This gear turns the lead screw of a miniature servo and also takes the screw's thrust in one direction. Measure forward from the thrust face on the frame's front wall; sizes in mm.

- Drive: a nylon pinion with 8 teeth, module 0.18, 20°, profile shift +0.5, tip 1.94, root 1.02. It lies 4.0 from the screw's axis and spans 0.35 to 2.05.
- Reduction: 4.5 to 1.
- Screw: steel seat, 0.8 (0/-0.045), finely knurled, reaching forward to 1.7.
- Thrust face: nylon, greased, in a round recess 1.6 across and 0.05 deep, round a 0.85 hole with a 0.03 broken edge.
- The gear floats between 0 and 0.2 from that face.
- Loads: 1.2 mN·m and 3 N of thrust; up to 17,300 rpm.
- One per servo, 200,000 servos a year.

The ratio fixes 36 teeth. A shift of -0.5 balances the pinion's, so the mesh would close at 3.96 mm; running at 4.0 mm, with teeth thinned by 0.02 mm, it has 0.05 mm of backlash. The 6.84 mm tip circle clears the pinion's root by 0.07 mm.

Acetal runs well against the nylon of both pinion and frame. Teeth, hub and bore are moulded in one steel with a central gate, so that they run true.

The rim is 0.8 mm wide and stays within the pinion's length through all the float. Behind it the hub steps from 2.1 to 1.4 mm. The small end fits inside the 1.6 mm recess and keeps the friction radius low. At 3 N it carries 3/0.89 = 3.4 MPa.

The 0.75 mm bore is held to +0.005/-0.055. It is then 0 to 0.105 mm tight on the seat, and the knurl adds bite. A chamfer leads the screw in.

CAD program (CadQuery, mm):

```python
"""Wheel. Along z from its outer face back to its thrust end; the stepped hub bears on the frame's front wall."""

import math
import cadquery as cq

LEAD_IN = 0.08
MODULE, PRESSURE_ANGLE = 0.18, 20
TOOTH_R = 0.05
WHEEL_TEETH, WHEEL_SHIFT, WHEEL_D, WHEEL_W = 36, -0.5, 6.84, 0.8
WHEEL_ROOT = 5.9
WHEEL_THINNING = 0.02  # with it the backlash is 0.05
WHEEL_BORE = 0.75  # 0.05 tight on the screw's knurled seat
HUB_D, HUB_L, HUB_R = 2.1, 0.4, 0.2
THRUST_D, THRUST_L = 1.4, 0.4  # acetal on the frame's nylon, greased


def gear(teeth, shift, tip_d, root_d, width, thinning=0):
    """Involute teeth, the first one on +x."""
    pressure = math.radians(PRESSURE_ANGLE)
    pitch_r = MODULE * teeth / 2
    base_r, root_r, tip_r = pitch_r * math.cos(pressure), root_d / 2, tip_d / 2
    thickness = MODULE * (math.pi / 2 + 2 * shift * math.tan(pressure)) - thinning

    def polar(r, angle):
        return r * math.cos(angle), r * math.sin(angle)

    def flank(r, side, turn):
        roll = math.acos(min(base_r / r, 1))
        angle = turn + side * (thickness / (2 * pitch_r) + math.tan(pressure) - pressure - math.tan(roll) + roll)
        return polar(r, angle)

    radii = [base_r + (tip_r - base_r) * (k / 4) ** 1.5 for k in range(5)]
    step = 2 * math.pi / teeth
    outline = cq.Workplane("XY").moveTo(*flank(root_r, -1, 0))
    for turn in (k * step for k in range(teeth)):
        outline = (
            outline.lineTo(*flank(base_r, -1, turn))
            .spline([flank(r, -1, turn) for r in radii[1:]], includeCurrent=True)
            .threePointArc(polar(tip_r, turn), flank(tip_r, 1, turn))
            .spline([flank(r, 1, turn) for r in radii[-2::-1]], includeCurrent=True)
            .lineTo(*flank(root_r, 1, turn))
            .threePointArc(polar(root_r, turn + step / 2), flank(root_r, -1, turn + step))
        )
    return (
        outline.close()
        .extrude(width)
        .edges("|Z")
        .filter(lambda e: math.hypot(e.Center().x, e.Center().y) < root_r + 1e-4)
        .fillet(TOOTH_R)
    )


roots = [(HUB_D / 2, WHEEL_W), (THRUST_D / 2, WHEEL_W + HUB_L)]
wheel = (
    gear(WHEEL_TEETH, WHEEL_SHIFT, WHEEL_D, WHEEL_ROOT, WHEEL_W, WHEEL_THINNING)
    .faces(">Z")
    .workplane(origin=(0, 0, 0))
    .circle(HUB_D / 2)
    .extrude(HUB_L)
    .faces(">Z")
    .workplane(origin=(0, 0, 0))
    .circle(THRUST_D / 2)
    .extrude(THRUST_L)
    .edges("%CIRCLE")
    .filter(lambda e: any(math.dist((e.radius(), e.Center().z), root) < 1e-4 for root in roots))
    .fillet(HUB_R)
    .faces(">Z")
    .workplane(origin=(0, 0, 0))
    .cskHole(WHEEL_BORE, WHEEL_BORE + 2 * LEAD_IN, 90)
)

result = wheel
```
